A turning nut moves this part up and down to close and open a claw. Heights are above the floor of the 8 mm socket in the crosshead that it drives, at mid-stroke.

- Stroke: 13.7 mm up, 19.7 mm down.
- Crosshead: socket 8 mm across and 8 deep, then 5 mm of M6 thread and a 7 mm high lock nut.
- Guide bush: 8.03 mm bore, from 40.4 to 50.4.
- Down stop: a washer with an 8.4 mm hole, on a 4 mm polyurethane buffer, top face at 56.0.
- Nut: Tr10 × 2, from 96.5 to 112.5.
- A closed roof with an 11 mm bore at 146.5.
- It goes in from above, through washer and bush.
- 760 N pull when closing, 880 N at most when opening; some bending when one finger touches first, through a pin 22 mm off the rod's axis, or 29.4 mm with the claw fully open.
- The lower part is exposed to rain and mud. One per claw, 120 claws a year.

Rain on a sliding surface rules out plain steel, so the rod is stainless. Grade 303 threads more cleanly but is too soft for the bending worked out below, so the choice is 17-4 PH, bought as bar already aged to H1025. It cuts more slowly, but needs no heat treatment after threading. It is turned between collet and centre, with a thread at each end.

The trapezoidal thread is 50 mm long: 16 mm of nut plus 33.4 mm of stroke, and little more. At the top of its stroke the rod ends 1.1 mm under the roof. At the bottom it ends 0.5 mm below the nut's top, so, less its 1 mm chamfer, it fills 14.5 mm of the nut.

The shank is 7.98 mm across. A 10 mm collar, 2 mm long, ends it at 75.7 mm, so it lands on the washer after exactly 19.7 mm. Above the collar, a 7.2 mm undercut lets the threading tool run out.

Below, the full shank enters the crosshead's socket for 8 mm and takes the bending there, so the M6 end mostly sees pull. That end is 14 mm long, enough for the thread and the lock nut. Its 4.6 mm relief is the weakest section in pull: 760 / 16.6 mm² = 46 MPa.

Bending asks far more of the shank. If one finger is blocked and the head can't give way, that finger takes the whole force: 880 N × 29.4 mm = 25.9 N m when opening, and 25 900 / 49.9 mm³ = 519 MPa, with 18 MPa of push on top. Closing at mid-stroke, 760 N × 22 mm still gives 335 MPa. Stainless 303 yields at about 240 MPa annealed and 415 MPa cold drawn, so a rod of 303 would bend and jam the claw. 17-4 PH at H1025 yields at 1000 MPa, against 537 MPa in the shank. Even if the 7.2 mm undercut took the whole moment, it would see 25 900 / 36.6 mm³ = 708 MPa, with 22 MPa of push on top, and hold.

The model, in CadQuery:

```python
"""Push rod, of stainless 17-4 PH aged to H1025."""

from math import asin, hypot, radians, sin, sqrt, tan
import cadquery as cq

LEAD_IN = 0.4
PRESS = 0.02
PIVOT = (65, 0)
CRANK = (22, -5)
TIP = (91, -130)
PAD_X = 77
CROSSHEAD_H = 13
ROD_SOCKET = 8  # the rod's full diameter is bonded this deep in the crosshead, and takes the bending of unequal fingers
HOUSING_Z = 51
CROWN_SPIGOT_H = 1.5
ROD_D = 8
VEE_APEX = 6
WING_L = 30
WING_T = 3
WING_FROM = 5.5
FACING_T = 2
STUD_H = 1.5
STUD_TOP_D = 1.6
STUD_EDGE = 1.6
JAW_OPEN = 200
LAST_STUD = WING_FROM + WING_L - STUD_EDGE + STUD_TOP_D / 2
HALF_GAP = PAD_X - VEE_APEX - (LAST_STUD + WING_T + FACING_T + STUD_H) / sqrt(2)


def rod_travel(half_gap):
    """How far the rod rises when the pads' edges stand half_gap from it."""
    finger, arm = hypot(TIP[0] - PIVOT[0], TIP[1]), hypot(CRANK[0] - PIVOT[0], CRANK[1])
    swing = asin((TIP[0] - PIVOT[0] + half_gap - HALF_GAP) / finger) - asin((TIP[0] - PIVOT[0]) / finger)
    return round(-arm * sin(swing + asin(-CRANK[1] / arm)) - CRANK[1], 1)


ROD_DOWN = rod_travel(JAW_OPEN / 2)
ROD_END_L, ROD_RELIEF, ROD_COLLAR_L, ROD_UNDERCUT, SCREW_D, SCREW_PITCH, SCREW_L = 14, 2, 2, 4, 10, 2, 50  # ISO 2904 Tr10x2
SCREW_ANGLE, SCREW_CLEAR, SCREW_PLAY = 30, 0.25, 0.1  # the flanks of rod and nut, the room at their roots, and the end play that comes off the rod
SCREW_DEPTH, SCREW_RUN_OUT = SCREW_PITCH / 2 + SCREW_CLEAR, 1.4 * SCREW_PITCH
SCREW_ROOT_W = SCREW_PITCH / 2 - 2 * (SCREW_PITCH / 4 + SCREW_CLEAR) * tan(radians(SCREW_ANGLE / 2))
ROD_SHOULDER_Z = CRANK[1] + CROSSHEAD_H / 2 - ROD_SOCKET
ROD_SHANK_L = HOUSING_Z - CROWN_SPIGOT_H - ROD_DOWN - ROD_SHOULDER_Z
ROD_L = ROD_SHANK_L + ROD_COLLAR_L + ROD_UNDERCUT + SCREW_L


def half_section(points):
    """The (radius, z) outline of a turned piece, to revolve about z."""
    return cq.Workplane("XZ").polyline(points).close()


def cut_helix(body, root, mouth, root_w, flank, lead, starts):
    """Cuts a right-hand groove from the radius mouth to the radius root, one turn from each z of starts."""
    w = root_w / 2 + abs(mouth - root) * tan(radians(flank))
    section = half_section([(root, -root_w / 2), (mouth, -w), (mouth, w), (root, root_w / 2)])
    groove = section.sweep(cq.Wire.makeHelix(lead, lead, (root + mouth) / 2), isFrenet=True)
    for z in starts:
        body = body.cut(groove.translate((0, 0, z)))
    return body


def rod_blank():
    """The half section of the rod before its threads are cut: M6 below the shoulder, Tr10x2 above the stop collar."""
    r, s, collar = (ROD_D - PRESS) / 2, SCREW_D / 2, ROD_SHANK_L + ROD_COLLAR_L
    root, thread = s - 0.7 * SCREW_PITCH, collar + ROD_UNDERCUT
    return half_section([(0, -ROD_END_L), (2.3, -ROD_END_L), (3, 0.7 - ROD_END_L), (3, -ROD_RELIEF), (2.3, -ROD_RELIEF), (2.3, 0), (r - LEAD_IN, 0), (r, LEAD_IN),
                         (r, ROD_SHANK_L), (s, ROD_SHANK_L), (s, collar), (root, collar), (root, thread), (s, thread), (s, ROD_L - 1), (s - 1, ROD_L), (0, ROD_L)])


first = ROD_L - SCREW_L - SCREW_RUN_OUT
rod = rod_blank().revolve(360, (0, 0, 0), (0, 1, 0))
rod = cut_helix(rod, SCREW_D / 2 - SCREW_DEPTH, SCREW_D / 2 + 0.2, SCREW_ROOT_W + SCREW_PLAY, SCREW_ANGLE / 2, SCREW_PITCH,
                [first + z for z in range(0, SCREW_L + 2 * SCREW_PITCH, SCREW_PITCH)])

result = rod
```
